- Closes the wheel side of a toy car's gearbox; 20,000 a year. Pupils open it.
- Datum: output shaft's axis at the joint face, z outward, motor toward -x (mm).
- Case: x -25.2 to 11.2, 22.4 wide; pegs 1.5 thick, 2 high, at (-7, -9.4) and (8.1, 8.1).
- Tapping screws, 2 mm, at (-21.8, ±4.8), reach z 6.4.
- Shaft: 5.4, side load up to 30 N; its collar ends at z 8.0, its round part at z 9.9.
- Steel gear pin: 2 mm, at (-11.25, 0), ends at z 9.9.
- Gears reach 9.1 from the shaft's axis, 7.6 from the pin's.
- M3 bolts at (-20, ±8.75) clamp a bracket at z 9.4.
- Motor: along x, front at -25.3, 20.1 round, 15.1 over flats, front boss 6.1.
- A strap from the motor's tail, its window 5.4 wide, catches at x -28.5, z 8.7.
- Accessory eye: 2.4 hole at (13.9, 0).

Everything here opens toward the joint face or away from it, so the lid moulds in ABS between two plain halves. Walls are 1.2 mm and the floor 1.3 mm, with 1 degree of draft.

The shaft needs more bearing than the floor gives. A raised ring outside makes the bore 1.8 mm long, and 30 N on 5.4 x 1.8 mm is 3.1 MPa. The pin runs past the floor, so a closed pip 2 mm high covers its end and keeps it captive.

Two round peg holes would fight over the scatter in their distance. One is round and places the lid; the other is a slot 0.4 mm longer than wide, pointing at the first, and only stops rotation.

The M3 bolts pass through full-depth posts, so clamping presses on these and not on the thin walls. The screws' posts are tied to the back wall by webs. Half a cradle carries the motor by its flats, and a ramped hook on it takes the strap.

CAD program (CadQuery, mm):

```python
"""Gearbox lid."""

import math
import cadquery as cq

BOX_W, BOX_T, BOX_FRONT, BOX_BACK, BOX_R = 22.4, 18.8, 11.2, 25.2, 5
BOX_WALL, BOX_FLOOR, DRAFT, RUNNING_DRAFT = 1.2, 1.3, 1, 0.6
CRADLE_END, CRADLE_T = 36.3, 17.4
HOOK_X, HOOK_L, HOOK_W, HOOK_H = 28.5, 2.7, 5, 1.2
MOUNT_X, MOUNT_PITCH, MOUNT_D, MOUNT_BOSS_D = 20, 17.5, 3.1, 5  # TT gear motor's mounting holes
CASE_SCREW_X = 21.8
CASE_SCREW_Y = 4.8
CASE_BOSS_D = 4
PEGS = [(-7, -9.4), (8.1, 8.1)]
PEG_D = 1.5
PEG_SOCKET_D = 3.8
PEG_SLOT = 0.4  # the first peg places the lid; the second clocks it, in a slot that is so much longer than wide
LUG_X, LUG_W, LUG_T, LUG_HOLE = 13.9, 5.2, 2.6, 2.4
PIP_D = 4
PIP_H = 2
SHAFT_BOSS_D = 7.2
MODULE = 0.5
CROWN_PINION, SECOND_WHEEL = (10, 0.55, 0.85, 1.55), (35, -0.55, 1.25, 1.15)
CENTRES = MODULE * (CROWN_PINION[0] + SECOND_WHEEL[0]) / 2  # tips clear roots by 0.15; with all the bores' play taken up, the contact ratio is still over 1.15
PIN_D = 2
PIN_L = 18
PIN_SLIP = 0.03
SHAFT_D = 5.4
SHAFT_PLAY = 0.12
MOTOR_D = 20.1
MOTOR_FLATS = 15.1
MOTOR_BOSS_D = 6.1


def row(count, pitch, x=0):
    return [(x, (k - (count - 1) / 2) * pitch) for k in range(count)]


RUNNING_SLOPE = math.tan(math.radians(RUNNING_DRAFT))


def gearbox_block(inset, height):
    """The gearbox's plan, raised from the joint face with draft."""
    plan = (
        cq.Sketch()
        .rect(BOX_FRONT + BOX_BACK - 2 * inset, BOX_W - 2 * inset)
        .vertices(">X")
        .fillet(BOX_R - inset)
    )
    return (
        cq.Workplane("XY", origin=((BOX_FRONT - BOX_BACK) / 2, 0, 0))
        .placeSketch(plan)
        .extrude(height, taper=DRAFT)
    )


def cradle_block(diameter, flats, front, back):
    """Half of a flatted round along x, from -front to -back, above the parting; its ends have draft."""
    ends = (
        cq.Workplane("XY", origin=(-(front + back) / 2, 0, 0))
        .rect(back - front, 2 * diameter)
        .extrude(flats / 2, taper=DRAFT * 0.75)
    )
    return (
        cq.Workplane("YZ", origin=(-back, 0, 0))
        .circle(diameter / 2)
        .extrude(back - front)
        .intersect(ends)
    )


MOUNTS = row(2, MOUNT_PITCH, -MOUNT_X)
CASE_SCREWS = row(2, 2 * CASE_SCREW_Y, -CASE_SCREW_X)


def cored_holes(places, diameter, z):
    """Holes that have their diameter at z, and widen toward the joint face."""
    return (
        cq.Workplane("XY")
        .pushPoints(places)
        .circle(diameter / 2 + z * RUNNING_SLOPE)
        .extrude(z, taper=RUNNING_DRAFT)
    )


floor = BOX_T / 2 - BOX_FLOOR
mouth = PEG_D - 0.1 + 2 * floor * RUNNING_SLOPE
peg_line = math.degrees(math.atan2(PEGS[1][1] - PEGS[0][1], PEGS[1][0] - PEGS[0][0]))

chamber = gearbox_block(BOX_WALL, floor).faces(">Z").edges().fillet(BOX_WALL / 2)
for places, diameter in ((MOUNTS, MOUNT_BOSS_D), (CASE_SCREWS, CASE_BOSS_D), (PEGS, PEG_SOCKET_D)):
    chamber = chamber.cut(
        cq.Workplane("XY").pushPoints(places).circle(diameter / 2).extrude(floor, taper=-DRAFT)
    )
# webs tie the screws' bosses to the back wall
chamber = chamber.cut(
    cq.Workplane("XY")
    .pushPoints(row(2, 2 * CASE_SCREW_Y, -BOX_BACK))
    .rect(2 * (BOX_BACK - CASE_SCREW_X), CASE_BOSS_D - 1)
    .extrude(floor, taper=-DRAFT)
)

lug = (
    cq.Workplane("XY", origin=(LUG_X - 0.5, 0, 0))
    .rect(LUG_W + 1, LUG_W)
    .extrude(LUG_T / 2)
    .edges("|Z")
    .fillet(0.8)
    .cut(cq.Workplane("XY", origin=(LUG_X, 0, 0)).circle(LUG_HOLE / 2).extrude(LUG_T))
)

# the strap's hook, with a ramp toward the motor's tail
hook = (
    cq.Workplane("XZ", origin=(-HOOK_X, 0, CRADLE_T / 2))
    .polyline([(0, 0), (0, HOOK_H), (-HOOK_L / 3, HOOK_H), (-HOOK_L, 0.2), (-HOOK_L, 0)])
    .close()
    .extrude(HOOK_W / 2, both=True)
)

# centres the motor
motor_boss = (
    cq.Workplane("YZ", origin=(-BOX_BACK + BOX_WALL / 2, 0, 0))
    .circle(MOTOR_BOSS_D / 2 + 0.05)
    .extrude((BOX_WALL + 0.4) / 2, both=True)
)

lid = (
    gearbox_block(0, BOX_T / 2)
    .faces(">Z")
    .edges()
    .chamfer(0.3)
    .union(cradle_block(BOX_W - 0.1, CRADLE_T, BOX_BACK - 0.8, CRADLE_END))
    .union(lug)
    .union(hook)
    .cut(chamber)
    .cut(cradle_block(MOTOR_D + 0.1, MOTOR_FLATS + 0.1, BOX_BACK, CRADLE_END + 2))
    .cut(motor_boss)
    .cut(cored_holes(MOUNTS, MOUNT_D, BOX_T / 2))
)

# bosses of the shaft and the pin
lid = lid.union(
    cq.Solid.makeCone(SHAFT_BOSS_D / 2 + 0.5, SHAFT_BOSS_D / 2 + 0.3, 0.5, cq.Vector(0, 0, BOX_T / 2))
).union(
    cq.Solid.makeCone(PIP_D / 2 + 0.1, PIP_D / 2, PIP_H, cq.Vector(-CENTRES, 0, BOX_T / 2))
)
lid = lid.cut(
    cq.Workplane("XY").circle((SHAFT_D + SHAFT_PLAY) / 2).extrude(BOX_T)
).cut(
    cq.Workplane("XY", origin=(-CENTRES, 0, 0))
    .circle((PIN_D + PIN_SLIP) / 2)
    .extrude(PIN_L - floor + 0.2)
)

lid = lid.cut(cored_holes(PEGS[:1], PEG_D - 0.1, floor))
# the slot points at the round hole
lid = lid.cut(
    cq.Workplane("XY")
    .pushPoints(PEGS[1:])
    .slot2D(mouth + PEG_SLOT, mouth, peg_line)
    .extrude(floor, taper=RUNNING_DRAFT)
)
lid = lid.cut(cored_holes(CASE_SCREWS, 1.45, floor - 0.6))  # pilots of the tapping screws

result = lid
```
